This part closes the side of a sprayer's body, 650 mm long and 298 mm high, and comes off so that the battery can be drawn out. Measured rearward from the front wall and up from the floor's underside, M6 nuts wait in the folded edges at 50 and 600 mm, 280 high, and at 50, 169 and 600 mm, 20 high, with M8 nuts at 365, 400, 448 and 483 mm, also 20 high. The cross walls between floor and deck are thin and bend easily lengthwise, so each side must hold the loaded deck against 500 N along the machine when it brakes on a slope; mud and washing reach it, and 120 are needed a year.

The cross walls give way lengthwise, so the panels have to stop the deck from swaying. A flat sheet does this in shear. With 2 mm S235 the stress from 500 N is about 1 MPa, even beside the long slot, and thickness is needed only for handling.

It is laser-cut to 650 × 294 mm, leaving 2 mm free above and below so it drops into place without rubbing. Five 6.6 mm and four 9 mm holes match the nuts, and nine screws free the whole side.

The part has no folds, so one blank fits left and right and a single spare serves both. Two slots, 6 mm wide, are cut along the top and near the front. The sheet is painted against washing and chemicals.

The part in CadQuery (millimetres):

```python
"""Side panel. x points rearward and y up; the front wall stands at x = -365, and the floor's underside lies at y = 322."""

import math
import cadquery as cq

METRIC = {
    3: (0.5, 5.5, 2, 2.4, 4, 3.4),
    4: (0.7, 7, 2.8, 3.2, 5, 4.5),
    5: (0.8, 8, 3.5, 4.7, 6, 5.5),
    6: (1, 10, 4, 5.2, 7, 6.6),
    8: (1.25, 13, 5.3, 6.8, 9.2, 9),
    10: (1.5, 16, 6.4, 8.4, 11.4, 11),
    12: (1.75, 18, 7.5, 10.8, 14.4, 13.5),
    16: (2, 24, 10, 14.8, 19, 17.5),
}
CLEAR = {d: row[5] for d, row in METRIC.items()}
FRAME_TOP = 322
THIN = 2
BODY_X = (-365, 285)
DECK_Z = 620
PANEL_SCREWS = ((-315, 602), (235, 602), (-315, 342), (-196, 342), (235, 342))
PANEL_SLOTS = (((-250, 591), (156, 591)), ((-278, 381), (-278, 563)))
OUTRIGGER_BOLTS = [(x, 342) for x in (0, 35, 83, 118)]


def slot(panel, start, end, width):
    middle = ((start[0] + end[0]) / 2, (start[1] + end[1]) / 2)
    angle = math.degrees(math.atan2(end[1] - start[1], end[0] - start[0]))
    return (
        panel.faces(">Z")
        .workplane(origin=(0, 0, 0))
        .pushPoints([middle])
        .slot2D(math.dist(start, end) + width, width, angle)
        .cutThruAll()
    )


def make_side_panel():
    ys = (FRAME_TOP + 2, DECK_Z - 2)
    panel = (
        cq.Workplane("XY")
        .moveTo(sum(BODY_X) / 2, sum(ys) / 2)
        .rect(BODY_X[1] - BODY_X[0], ys[1] - ys[0])
        .extrude(THIN)
        .edges("|Z")
        .fillet(3)
        .faces(">Z")
        .workplane(origin=(0, 0, 0))
        .pushPoints(PANEL_SCREWS)
        .hole(CLEAR[6])
        .faces(">Z")
        .workplane(origin=(0, 0, 0))
        .pushPoints(OUTRIGGER_BOLTS)
        .hole(CLEAR[8])
    )
    for start, end in PANEL_SLOTS:
        panel = slot(panel, start, end, 6)
    return panel


result = make_side_panel()
```
